The equipment bay of a moving deck opens at the back, and we want a door that drops down through 90°. Measure in mm from the middle of the deck's underside, heights upward.

The deck is 1,750 wide, and its floor plate begins at height 447. A piano hinge 1,704 long has its pin 3.5 below the underside; its 1.5 thick leaf lies on the door's inner face up to height 30.5. Two latches with 18 mm bodies sit at x ±437, height 393. Four rubber buffers, 12 across, 6 tall and of 50 Shore A, at x ±390 and ±820, height 427, are squeezed by 1 mm when shut, so that nothing rattles. Two friction stays attach inside by M5 at x ±774 and ±806, height 146.5, and an earth lead by M5 at -250, 110.

The deck shakes at up to 5 m/s². Five doors a year.

A flat sheet does this job; the question is how thick. The latches pull at two points while the outer buffers push back 383 mm further out, so the door must be stiff between them. At 3 mm it is 3.4 times as stiff as at 2 mm and still weighs only about 6 kg, which one hand can lower. I choose 5052 aluminium, laser-cut and powder-coated.

Even so, at 50 Shore A the outer buffers would miss nearly all of their 1 mm squeeze: that takes about 50 N each, and the door's top corners yield 1 mm to about 2 N. The shaking pulls at each corner with about 2 N too, so they could rattle. I therefore ask the buffers' designer to make the outer two of closed-cell sponge rubber, 12 mm across and 10 mm tall, of a grade that also yields 1 mm to about 2 N. They are then 5 mm taller than their gap; sponge and corner give about 2.5 mm each and press with about 5 N. That is more than the 1 mm squeeze and over twice the shaking's pull. The door itself stays a flat sheet; when it is shut on these sponge buffers, its top corners bow out by that 2.5 mm. Until they are fitted, the corners can rattle.

The door is 1,744 × 445 mm: 3 mm short of the deck at each side, 1 mm above its underside and 1 mm below the floor plate.

Forty 4.1 mm rivet holes, 42 mm apart and 18 mm up, spread the load along the hinge, so the thin leaf can't gape. Two 18.2 mm holes take the latches. Five 5 mm holes take press-in studs for stays and earth, so no loose screws are needed from outside.

CAD program (build123d, mm):

```python
"""Rear door. The deck stands on six legs, whose joints, plates and stroke only set its height DECK_Z.
In the part, y = 0 is the deck's underside and z = 0 the door's outer face."""

from functools import cache
from math import acos, sin
from build123d import *

FOOT_R, FOOT_GAP = 905, 200  # lower joints: three pairs
HEAD_R, HEAD_GAP = 700, 184  # upper joints: three pairs, turned 60 deg
BEAM_H = 55
PLATE_T, FORK_H = 15, 80  # corner plates; joint centre over its plate
LEG_L, DECK_H = 1158, 455  # between the joints' centres, 55 under mid stroke; the box under the cockpit


def leg_ends(turn, side):
    """A leg's two joints in plan."""
    return Vector(-side * FOOT_GAP / 2, -FOOT_R).rotate(Axis.Z, turn + 60 * side), Vector(side * HEAD_GAP / 2, -HEAD_R).rotate(Axis.Z, turn)


RISE = acos((leg_ends(0, 1)[1] - leg_ends(0, 1)[0]).length / LEG_L)
FOOT_Z = BEAM_H + PLATE_T + FORK_H
HEAD_Z = FOOT_Z + LEG_L * sin(RISE)
DECK_Z = HEAD_Z + FORK_H + PLATE_T
FLOOR_Z = DECK_Z + DECK_H
DOOR_EARTH = (-250, 110)
STUD_D = 5
DECK_W = 1750
FLOOR_T = 8
DOOR_T = 3
DOOR_W = DECK_W - 6
DOOR_Z0 = DECK_Z + 1
DOOR_Z1 = FLOOR_Z - FLOOR_T - 1
KNUCKLE_D = 6
HINGE_Z = DECK_Z - KNUCKLE_D / 2 - 0.5
RIVET_Z, RIVETS = DECK_Z + 18, [42 * (k - 19.5) for k in range(40)]
LATCH_X, LATCH_Z, LATCH_D = 437, FLOOR_Z - 62, 18
STAY_X = 790
STAY_Z = 150
STAY_SCREWS = (-16, 16)
DOWN = (Align.CENTER, Align.CENTER, Align.MAX)
Z = Vector(0, 0, 1)


def spot(at, out=Z):
    """The mouth of a hole or the seat of a screw head: its z points out of the work."""
    return Plane(Vector(at), z_dir=Vector(out)).location


def spots(points, z=0, out=Z):
    return [spot((x, y, z), out) for x, y in points]


def holes(places, d, depth):
    with Locations(*places):
        Cylinder(d / 2, depth, align=DOWN, mode=Mode.SUBTRACT)


def oblong(plane, w, h, r=0, at=((0, 0),)):
    with BuildSketch(plane) as sketch:
        with Locations(*at):
            RectangleRounded(w, h, r) if r else Rectangle(w, h)
    return sketch.sketch


STAY_HOLES = [side * STAY_X + x for side in (-1, 1) for x in STAY_SCREWS]
DOOR_STUDS = [(x, HINGE_Z + STAY_Z - DECK_Z) for x in STAY_HOLES] + [DOOR_EARTH]


@cache
def make_rear_door():
    """Drops down on a riveted piano hinge; y is the height."""
    with BuildPart() as part:
        extrude(oblong(Plane.XY, DOOR_W, DOOR_Z1 - DOOR_Z0, 2, [(0, (DOOR_Z0 + DOOR_Z1) / 2 - DECK_Z)]), -DOOR_T)
        holes(spots([(x, RIVET_Z - DECK_Z) for x in RIVETS]), 4.1, DOOR_T)
        holes(spots([(side * LATCH_X, LATCH_Z - DECK_Z) for side in (-1, 1)]), LATCH_D + 0.2, DOOR_T)
        holes(spots(DOOR_STUDS), STUD_D, DOOR_T)
    return part.part


result = make_rear_door()
```
